Needed: the second shaft of a three-stage spur gearbox. Two such boxes drive a robot's wrist. Heights are from the gearbox floor.

- Bearings: two taper roller bearings, 20 mm bore, inner rings 14 mm wide, with faces at 0 and 88. A shim of 0.2 to 0.8 mm goes at the upper one.
- Driven by a wheel with a 25 mm bore, hub from 4 to 31, key 8 × 7 × 18 mm. It is fitted from below.
- Drives a wheel of module 2 with 90 teeth, from 57 to 85, at 107 mm centre distance.
- Torque: 72 Nm rated, 144 Nm peak, both ways; 550 rpm.
- Runs in oil. Teeth can't be ground after hardening; allow 0.12 mm of play in the mesh.
- 2,000 a year.

Centre distance and module leave 17 teeth, which is also the fewest that a 20° hob cuts without undercut. The peak tooth force is 144 Nm / 17 mm = 8.5 kN. Over 28 mm of mesh that gives about 500 MPa at the roots, so I use 16MnCr5, case-hardened. The teeth run from 55 to 86, a little past the wheel on both sides.

A separate pinion on a shaft would have almost no wall under its 29 mm root, so teeth and shaft are one piece.

Diameters rise from below: 20 for the bearing, 25.04 for the pressed wheel, then 28 as its stop at 31. The 25 mm part sees 47 MPa of twist, before the keyway's notch is counted. A milled keyway backs up the press fit. Above the teeth a 27 mm collar ends at 87.5 and carries the shim.

Each tooth is hobbed 0.06 mm thin, half of the play, so growth in the quench can't jam the mesh. Only the round seats are ground.

CAD program (CadQuery, mm):

```python
"""Fast pinion."""

import math
import cadquery as cq

LEAD_IN = 0.8
SNUG = 0.02  # press fit of the bearings' inner rings, on the shaft
TIGHT = 0.04  # of a pinion, a small wheel or an outer ring
SHIM = 0.5  # as drawn; the fitter picks 0.2 to 0.8 for the bearings' preload

BEARING_BORE = 20  # taper roller bearing 30204
MODULE = 2
PINION_TEETH = 17
BACKLASH = 0.06  # off each tooth
CHAMBER = 88
LOW_PLANE = (7, 55)
FAST_PLANE = (4, 24)
FAST_HUB_END = 31


def polar(r, angle):
    return r * math.cos(math.radians(angle)), r * math.sin(math.radians(angle))


def teeth(module, count, low, high, backlash):
    """Involute teeth of 20 degrees, one of them on +x."""
    # Hobbed with the play that the quench takes, and left as hardened, as the shop has no gear grinder
    pitch = module * count / 2
    base, root, tip = pitch * math.cos(math.radians(20)), pitch - 1.25 * module, pitch + module
    thick = module * math.pi / 2 - backlash

    def involute(r):
        angle = math.acos(min(base / r, 1))
        return math.tan(angle) - angle

    def half_angle(r):
        return math.degrees(thick / (2 * pitch) + involute(pitch) - involute(r))

    spread = math.degrees(0.35 * module / root)  # of the fillet that the hob leaves below the base circle
    radii = [base + (tip - base) * (k / 4) ** 1.5 for k in range(5)]
    flank = [(r, half_angle(r)) for r in radii]
    blend = [
        (r, half_angle(base) + share * spread)
        for r, share in ((base, 0), (root + module / 4, 0.18), (root + module / 10, 0.44), (root, 1))
    ]

    outline = cq.Workplane("XY", origin=(0, 0, low))
    for k in range(count):
        at = 360 * k / count
        outline = (
            outline
            .spline([polar(r, at - half) for r, half in blend[::-1]])
            .spline([polar(r, at - half) for r, half in flank])
            .threePointArc(polar(tip, at), polar(tip, at + half_angle(tip)))
            .spline([polar(r, at + half) for r, half in flank[::-1]])
            .spline([polar(r, at + half) for r, half in blend])
            .threePointArc(polar(root, at + 180 / count), polar(root, at + 360 / count - blend[-1][1]))
        )
    return outline.close().extrude(high - low)


# The hub is a wheel's pressed seat, with its DIN 6885 key
HUB_SEAT, KEY_SUNK = 25, 4
HUB_Z = (FAST_PLANE[0] + FAST_HUB_END) / 2
wide, high, long = 8, 7, 18
JOURNAL, JOURNAL_L, COLLAR = BEARING_BORE + SNUG, 14, 27

# Radii of the turned steps
journal, seat, shoulder, collar = JOURNAL / 2, (HUB_SEAT + TIGHT) / 2, (COLLAR + 1) / 2, COLLAR / 2
teeth_end, collar_end, top = CHAMBER - 2, CHAMBER - SHIM, CHAMBER + JOURNAL_L
# The low steps get smaller chamfers
shoulder_edge = (shoulder - seat) / 2.5
collar_edge = (collar_end - teeth_end) / 2.5

shaft = (
    cq.Workplane("XZ")
    .polyline([
        (0, -JOURNAL_L),
        (journal - LEAD_IN, -JOURNAL_L),
        (journal, -JOURNAL_L + LEAD_IN),
        (journal, 0),
        (seat - LEAD_IN, 0),
        (seat, LEAD_IN),
        (seat, FAST_HUB_END),
        (shoulder - shoulder_edge, FAST_HUB_END),
        (shoulder, FAST_HUB_END + shoulder_edge),
        (shoulder, teeth_end),
        (collar, teeth_end),
        (collar, collar_end - collar_edge),
        (collar - collar_edge, collar_end),
        (journal, collar_end),
        (journal, top - LEAD_IN),
        (journal - LEAD_IN, top),
        (0, top),
    ])
    .close()
    .revolve(360, (0, 0), (0, 1))
)

keyway = (
    cq.Workplane("YZ", origin=(HUB_SEAT / 2 - KEY_SUNK, 0, HUB_Z))
    .slot2D(long - SNUG, wide - SNUG, 90)  # P9
    .extrude(high)
)

pinion = shaft.union(teeth(MODULE, PINION_TEETH, LOW_PLANE[1], teeth_end, BACKLASH)).cut(keyway)

result = pinion
```
